- A driverless pallet stacker's lifting ram stands on a 20 mm steel base plate. This part carries its thrust sideways to two upright plates at the mast's feet, so that the base plate bends less.
- Datum: the ram's axis at the base plate's top.
- The upright plates' inner faces are 318 mm to the left and right. They are 110 mm high and run from 45 to 130 mm ahead of the axis.
- A 10 mm oil pipe leaves the ram forwards, 56 mm up, and bends to the right as it crosses this part's place. A 5 mm cable crosses 125 mm to the left, 39 mm up.
- Room: 65 to 95 mm ahead of the axis and 113 mm high; moving parts and a hose lie beyond.
- Thrust at mid-span: 24 kN at rated load, 33 kN at the relief valve's limit.
- Indoors, dry. 300 a year.

The load is a push in the middle of a 636 mm span, with little depth fore and aft, so a plate on edge suits it. I make it 20 mm thick and 110 mm high, as high as the plates that it ends on.

The pipe needs an opening at mid-span, where bending is greatest. Its height, 56 mm, is almost the beam's mid-height, where the stress is least, so a slot of 56 x 36 mm costs little. If the beam carried all 33 kN alone, the moment would be 33 x 636 / 4 = 5.2 kN m, and the slotted section would see about 135 MPa. S355 bears that; at rated load it is under 100 MPa.

The slot's width leaves room for the pipe's bend, and its ends are round. A 30 mm hole passes the cable. The whole outline is one plasma cut with nothing to machine, and the ends and lower edge are welded.

The part in FreeCAD (millimetres):

```python
"""Ram beam. On edge ahead of the ram. It takes the ram's thrust across to the mast's feet.

The sketch's X runs to the right from the ram's axis, and its Y up from the floor, 61 mm below the base plate's top.
The thickness runs back toward the ram, from 89 to 69 mm ahead of its axis.
"""

import FreeCAD as App
import Part
from FreeCAD import Vector

BASE_Z, BASE_T = 41, 20
BASE_TOP = BASE_Z + BASE_T
MAST_HALF = 330
BRACE_H, BRACE_T = 110, 12
PORT_Z = 117
BEAM_T = 20
BEAM_H = BRACE_H
BEAM_WINDOW = (56, 36)
BEAM_HOLE = 30
WIRE_Y = -125
WIRE_LEAD_Z = 100


def pierce(sketch, d, points):
    """Round holes in a sketch."""
    for x, y in points:
        circle = Part.Circle(Vector(x, y, 0), Vector(0, 0, 1), d / 2)
        sketch = sketch.cut(Part.Face(Part.Wire(circle.toShape())))
    return sketch


def slot(length, width, x, y):
    r = width / 2
    c = length / 2 - r
    a, b = Vector(x - c, y - r, 0), Vector(x + c, y - r, 0)
    d, e = Vector(x + c, y + r, 0), Vector(x - c, y + r, 0)
    return Part.Face(Part.Wire([
        Part.LineSegment(a, b).toShape(),
        Part.Arc(b, Vector(x + c + r, y, 0), d).toShape(),
        Part.LineSegment(d, e).toShape(),
        Part.Arc(e, Vector(x - c - r, y, 0), a).toShape(),
    ]))


half = MAST_HALF - BRACE_T
sketch = Part.makePlane(2 * half, BEAM_H, Vector(-half, BASE_TOP, 0))
sketch = sketch.cut(slot(*BEAM_WINDOW, 0, PORT_Z))  # oil pipe
sketch = pierce(sketch, BEAM_HOLE, [(WIRE_Y, WIRE_LEAD_Z)])  # cable

result = sketch.Faces[0].extrude(Vector(0, 0, BEAM_T))
Part.show(result)
```
